A kit hinge lets a child set a strut at an angle, and this is the half with the pivot. It snaps by hand into an eye 5.5 mm across and 3.75 mm long, with a 0.3 mm chamfer at its mouth, in the other half, behind which the hole widens to 7.8 mm up to the outer face, 5.1 mm from the joint face. The other half has a round end of 5.1 mm radius that must swing about 90° each way past this piece, stiffly enough to stay where it's put. The opposite end plugs into a 7.8 mm kit hole 4.8 mm deep, sometimes tilted by 2°. Once the toy is built the hinge is locked, and a fall puts about 2 N on it. Indoor use; eight per toy make 400,000 a year.

Snapping in is the hard moment for this piece. The pivot is a 5.5 mm tube with a 3.5 mm bore, slit crosswise into four prongs, 3.9 mm long up to their barbs. Each barb stands out 0.3 mm, so a prong 1 mm thick is strained by about 1.5 × 1 × 0.3 / 3.9² = 3%, and somewhat more because it is curved. Polycarbonate should bear that, which a test must confirm. A 0.25 mm radius eases the root.

The prongs widen to 5.58 mm at the barb. They keep pressing on the eye, and the hinge turns stiffly. The barb sits 0.15 mm behind the eye's shoulder and stays under the outer face.

The seat lies 6.5 mm from the axis behind a 1.1 mm flange, so the other half's round end clears it by 0.3 mm. The plug is 4.5 mm long and crowned, 7.88 mm across at its middle and 0.28 mm less at its ends, so it still grips when tilted.

CAD program (CadQuery, mm):

```python
"""Hinge pin half."""

from math import radians, sqrt, tan
import cadquery as cq

FINE_DRAFT = 0.6  # kit faces and cores
WALL = 1.3
LEAD_IN = 0.3
SEAM_GAP = 0.1
HOLE = 7.8
HINGE_ARM = 6.5  # axis to seat
LUG = 10.2
FLANGE, FLANGE_CORNER = 1.1, 1.2
PLUG_LENGTH, PLUG_CROWN, PLUG_GRIP, PLUG_BORE, PLUG_CORE = 4.5, 0.14, 0.08, 5.2, 4.4
SNAP_PIN, SNAP_BORE, SNAP_SLIT, SNAP_BARB, SNAP_NECK = 5.5, 3.5, 1, 0.3, 3.9
SNAP_ROOT = 0.25
PRONG_GRIP = 0.08  # the prongs' tips are so much wider than the eye
FACE_RING, FACE_GROOVE = 7.6, 0.3
MARK, MARK_AT, MARK_DEPTH = 1.6, (3.4, -4.9), 0.1  # ejector marks


def lean(height, angle=FINE_DRAFT):
    return height * tan(radians(angle))


def core(d, z0, z1):
    """A round boss or core pin, d across at z0, that narrows by the draft toward z1."""
    return turned((0, z0), (d / 2, z0), (d / 2 - lean(abs(z1 - z0)), z1), (0, z1))


def turned(*points):
    """A solid of revolution about Z through (radius, z) points."""
    return cq.Workplane("XZ").polyline(points).close().revolve(360, (0, 0, 0), (0, 1, 0))


def hinge_half():
    """Lug, flange and plug. The hinge's axis is Z, the lug lies above z = 0, the plug points to -Y."""
    r, crown = LUG / 2, (HOLE + PLUG_GRIP) / 2
    lug = (
        cq.Workplane("XY")
        .moveTo(r, 0)
        .threePointArc((0, r), (-r, 0))
        .lineTo(-r, -HINGE_ARM)
        .lineTo(r, -HINGE_ARM)
        .close()
        .extrude(r, taper=FINE_DRAFT)
        .faces(">Z")
        .edges()
        .fillet(LEAD_IN)
    )
    flange = (
        cq.Workplane("XY", origin=(0, -HINGE_ARM + FLANGE / 2, 0))
        .rect(LUG, FLANGE)
        .extrude(-r, taper=FINE_DRAFT)
        .faces("<Z")
        .edges("|Y")
        .fillet(FLANGE_CORNER)
    )
    root, tip = -HINGE_ARM + LEAD_IN, -HINGE_ARM - PLUG_LENGTH
    plug = (
        cq.Workplane("XY")
        .moveTo(crown - PLUG_CROWN, -HINGE_ARM + SEAM_GAP)
        .threePointArc((crown, tip + PLUG_LENGTH / 2), (crown - PLUG_CROWN, tip + LEAD_IN))
        .lineTo(crown - PLUG_CROWN - LEAD_IN, tip)
        .lineTo(0, tip)
        .lineTo(0, root)
        .lineTo(crown - PLUG_CROWN, root)
        .close()
        .revolve(360, (0, 0, 0), (0, 1, 0))
    )
    plug_core = (
        cq.Workplane("XY")
        .moveTo(0, tip)
        .lineTo(PLUG_BORE / 2, tip)
        .lineTo(PLUG_BORE / 2 - lean(PLUG_CORE), tip + PLUG_CORE)
        .lineTo(0, tip + PLUG_CORE)
        .close()
        .revolve(360, (0, 0, 0), (0, 1, 0))
    )
    marks = (
        cq.Workplane("XY", origin=(0, MARK_AT[1], r - MARK_DEPTH))
        .rarray(2 * MARK_AT[0], 1, 2, 1)
        .circle(MARK / 2)
        .extrude(2 * MARK_DEPTH)
    )
    return lug.union(flange).union(plug).cut(plug_core).cut(marks)


def hinge_neck():
    """It fills the eye at its root and widens toward the barb, so that the prongs press on the eye as springs."""
    bow = SNAP_ROOT * (1 - sqrt(0.5))
    return (
        cq.Workplane("XZ")
        .moveTo(SNAP_PIN / 2, -SNAP_ROOT)
        .threePointArc((SNAP_PIN / 2 + bow, -bow), (SNAP_PIN / 2 + SNAP_ROOT, 0))
        .lineTo(0, 0)
        .lineTo(0, -SNAP_NECK)
        .lineTo((SNAP_PIN + PRONG_GRIP) / 2, -SNAP_NECK)
        .close()
        .revolve(360, (0, 0, 0), (0, 1, 0))
    )


r, face = SNAP_PIN / 2, LUG / 2
tip = LEAD_IN - face
barb = turned(
    (0, -SNAP_NECK),
    (r + SNAP_BARB, -SNAP_NECK),
    (r + SNAP_BARB, -SNAP_NECK - LEAD_IN),
    (r - SEAM_GAP, tip),
    (0, tip),
)
half = hinge_half().union(hinge_neck()).union(barb).cut(core(SNAP_BORE, tip, face - WALL))

slit = (
    cq.Workplane("XY", origin=(0, 0, tip))
    .rect(2 * SNAP_PIN, SNAP_SLIT + 2 * lean(face))
    .extrude(-tip, taper=FINE_DRAFT)
)
for angle in (45, -45):  # four prongs
    half = half.cut(slit.rotate((0, 0, 0), (0, 0, 1), angle))

ring = FACE_RING / 2
half = half.cut(turned((ring, face), (ring - FACE_GROOVE, face - FACE_GROOVE), (ring - 2 * FACE_GROOVE, face)))

result = half
```
